Please design the piece that an air cylinder pushes against to raise a toy truck's body. It attaches to a card front wall, 75 mm wide. Datum: top edge of that wall at its front face, x forward, z up.

The wall has rod holes at z −12.5, y 0 and ±25, which stay open. The cylinder's thumb disc is 15 mm across, centred at x 12, with its top at z −0.2. It normally pushes up with 4 N, bearing at x 5, and pulls down with about the same when the body is lowered. Two retaining straps attach to the underside, from x 1.6 to 7.6 and from 16.4 to 22.4, reaching y ±18.5. The disc can tilt only about 3° in them. The underside must lie at z 0. Space above is free.

It is fitted by pupils without tools, at 10,000 trucks a year.

The upward push should load the glue in shear, not peel it. A folded angle does that: one leg hangs down the wall's front face, the other reaches forward over the disc. It is die-cut from 0.5 mm card with one crease.

Both legs are 25.5 mm and the piece is 75 mm wide. The top leg covers both straps with 3 mm to spare in front. The hanging leg offers over 1,700 mm² of glue, so 4 N is about 0.002 N/mm². Its three 5.4 mm holes meet those in the wall, and the top leg has a matching row.

The crease is the weak place, with 4 N × 5 mm = 20 N mm trying to open it. I add no gussets, because the disc can hardly tilt in its straps and so holds the top leg near square. That must be tested with the body held down.

The model, in build123d:

```python
"""Canopy, drawn upside down: x runs along the crease, y is forward and z is down.
The origin is the crease's outer corner, 0.5 mm above the brief's datum."""

from collections import namedtuple
from build123d import *

GRID = 25
MARGIN = GRID / 2  # hole to cut edge
HOLE_D = 5.4  # runs free on the 5 mm dowel, with the die 0.2 under and the dowel 0.1 over
CARD = 0.5
FOLD_R = CARD  # inside a crease
FOLD_OUT = FOLD_R + CARD
TO_FOLD = MARGIN + CARD  # hole to the outer face beyond a crease
ACROSS = 3  # holes across the truck
STRIP_W = ACROSS * GRID
Angle = namedtuple("Angle", "start end flat flat_rows upright upright_rows columns")


def grid(count):
    return [(k - (count - 1) / 2) * GRID for k in range(count)]


def punched_angle(flat_rows, upright_rows, start=-STRIP_W / 2, end=STRIP_W / 2, columns=grid(ACROSS)):
    return Angle(start, end, flat_rows[-1] + MARGIN, flat_rows, upright_rows[-1] + MARGIN, upright_rows, columns)


CANOPY = punched_angle([TO_FOLD], [TO_FOLD])


def angle_section(flat, upright):
    """A crease in section: the outer corner at the origin, one leg along x and the other along y."""
    with BuildSketch(mode=Mode.PRIVATE) as section:
        Polygon((0, 0), (flat, 0), (flat, CARD), (CARD, CARD), (CARD, upright), (0, upright), align=None)
        fillet(section.vertices().sort_by_distance((0, 0, 0))[0], FOLD_OUT)
        fillet(section.vertices().sort_by_distance((CARD, CARD, 0))[0], FOLD_R)
    return section.sketch


angle = CANOPY

with BuildPart() as part:
    extrude(Plane.YZ.offset(angle.start) * angle_section(angle.flat, angle.upright), angle.end - angle.start, dir=(1, 0, 0))
    if angle.flat_rows:
        with BuildSketch():
            with Locations([(x, y) for x in angle.columns for y in angle.flat_rows]):
                Circle(HOLE_D / 2)
        extrude(amount=CARD, mode=Mode.SUBTRACT)
    with BuildSketch(Plane.XZ):
        with Locations([(x, z) for x in angle.columns for z in angle.upright_rows]):
            Circle(HOLE_D / 2)
    extrude(amount=-CARD, mode=Mode.SUBTRACT)

result = part.part
```
